The last joint of a robot wrist has a motor without a shaft of its own. This piece carries the motor's rotor and drives the reducer at up to 5,833 rpm.

Along the axis, from the end face of the reducer's input:

- Reducer input: 34 outside, 21 bore, six M3 threads 4.5 deep on a 27.5 circle.
- Rotor ring: bore 40, from 9.5 to 31.5, bonded on.
- Ball bearing 10 × 26 × 8, from 56.5 to 64.5; its inner ring is pressed on.
- Brake disc from 67.5 to 77.5 and encoder disc from 98.6 to 104, both with 8 mm bores that have a flat 3.22 from the axis.
- The encoder's cover closes at 105.5.
- Brake torque 1 N·m; motor torque 1.25 N·m.
- The reducer's screws must be reached from the bearing's side before the bearing goes on.
- 60 a year.

Everything sits on one axis and gets smaller toward the encoder, so the piece is turned from C45 bar in steps: 44, 39.97, 14, 10.01 and 7.98 mm.

The 44 mm end has a recess, 34 × 2, that fits over the reducer's input and centres the shaft there. Its other side is the shoulder for the rotor, whose seat is 0.03 under the bore to leave room for adhesive. Six 3.4 holes run 31 mm through this thick part. M3 × 35 screws then enter the reducer by 4 mm, and their heads lie round the 14 mm neck, open to a long key.

The neck's end is the bearing's shoulder, and the 10.01 seat gives a light press. Beyond it a milled flat, 3.2 from the axis, turns both discs. There 1 N·m of braking gives about 14 MPa in the largest circle that fits the section. The shaft ends at 104.5, 1 mm short of the cover.

The part in build123d (millimetres):

```python
"""J6 shaft. The end face of the reducer's input lies at z = -45.5, and z runs toward the encoder."""

import math
from build123d import *

def ring(pcd, count, start=0, at=(0, 0)):
    return [(at[0] + pcd / 2 * math.cos(a), at[1] + pcd / 2 * math.sin(a)) for a in (math.radians(start + 360 * k / count) for k in range(count))]


LEAD = 0.5
PASS = {3: 3.4, 4: 4.5, 5: 5.5, 6: 6.6, 8: 9, 10: 11, 12: 13.5, 16: 17.5}  # clearance holes
DOWN = (Align.CENTER, Align.CENTER, Align.MAX)
WAVE = {"J4": (147, 11, 115, 32.5, 25, 65.5, 36, 44, 97, 54, (132, 12, 5), (72, 12, 5), (45, 6, 4)),
        "J5": (115, 9, 90, 27.5, 21, 55.5, 29, 35, 76, 42, (102, 12, 4), (57, 12, 4), (35.5, 6, 3)),
        "J6": (95, 8, 74, 25.5, 19, 51.5, 21, 26, 62, 34, (84, 12, 3), (46, 8, 4), (27.5, 6, 3))}
J6_SEAT_Z = -77
STATOR_Z = -34
SHIELD_Z = (11, 22)


def top(z):
    return Plane.XY.offset(z)


def holes(face, spots, d, depth):
    with Locations(face), Locations(*spots):
        Cylinder(d / 2, depth, align=DOWN, mode=Mode.SUBTRACT)


def block(x, y, z, mode=Mode.ADD):
    """A box between pairs of coordinates."""
    with Locations((min(x), min(y), min(z))):
        Box(*(abs(b - a) for a, b in (x, y, z)), align=(Align.MIN,) * 3, mode=mode)


def outline(points):
    """A face in XY through corners (x, y) or (x, y, radius)."""
    face = Face(Wire.make_polygon([p[:2] for p in points]))
    for x, y, radius in (p for p in points if len(p) == 3):
        face = face.fillet_2d(radius, [min(face.vertices(), key=lambda v: math.hypot(v.X - x, v.Y - y))])
    return face if face.normal_at().Z > 0 else -face


def half_section(points, lead=LEAD):
    """The half section of a turned piece, (diameter, z) anticlockwise, with every outside edge broken."""
    points, broken = [Vector(d / 2, z) for d, z in points], []
    for a, b, c in zip(points[-1:] + points, points, points[1:] + points[:1]):
        sharp = lead and b.X > 0 and (b - a).normalized().cross((c - b).normalized()).Z > 0.9 and min((b - a).length, (c - b).length) > 2.5 * lead
        broken += [b + (a - b).normalized() * lead, b + (c - b).normalized() * lead] if sharp else [b]
    return Plane.XZ * outline([(p.X, p.Y) for p in broken])


def wave_screws(axis, which):
    pcd, count, _ = WAVE[axis][10 + ("flange", "output", "input").index(which)]
    return ring(pcd, count, 22.5 if count == 8 else 0)


def wave_input_z(axis):
    return WAVE[axis][4] + 1 - WAVE[axis][5]


low = J6_SEAT_Z - wave_input_z("J6")
with BuildPart() as shaft:
    revolve(half_section([(0, low), (34, low), (34, low - 2), (44, low - 2), (44, STATOR_Z - 2), (39.97, STATOR_Z - 2), (39.97, low + 31), (14, low + 31), (14, SHIELD_Z[0]), (10.01, SHIELD_Z[0]),
                          (10.01, SHIELD_Z[1] - 0.2), (7.98, SHIELD_Z[1] - 0.2), (7.98, 59), (0, 59)], 0.3), Axis.Z)
    holes(top(low + 31), wave_screws("J6", "input"), PASS[3], 31)
    block((3.2, 5), (-5, 5), (SHIELD_Z[1], 59), Mode.SUBTRACT)  # flat for the brake's hub and the code disc

result = shaft.part
```
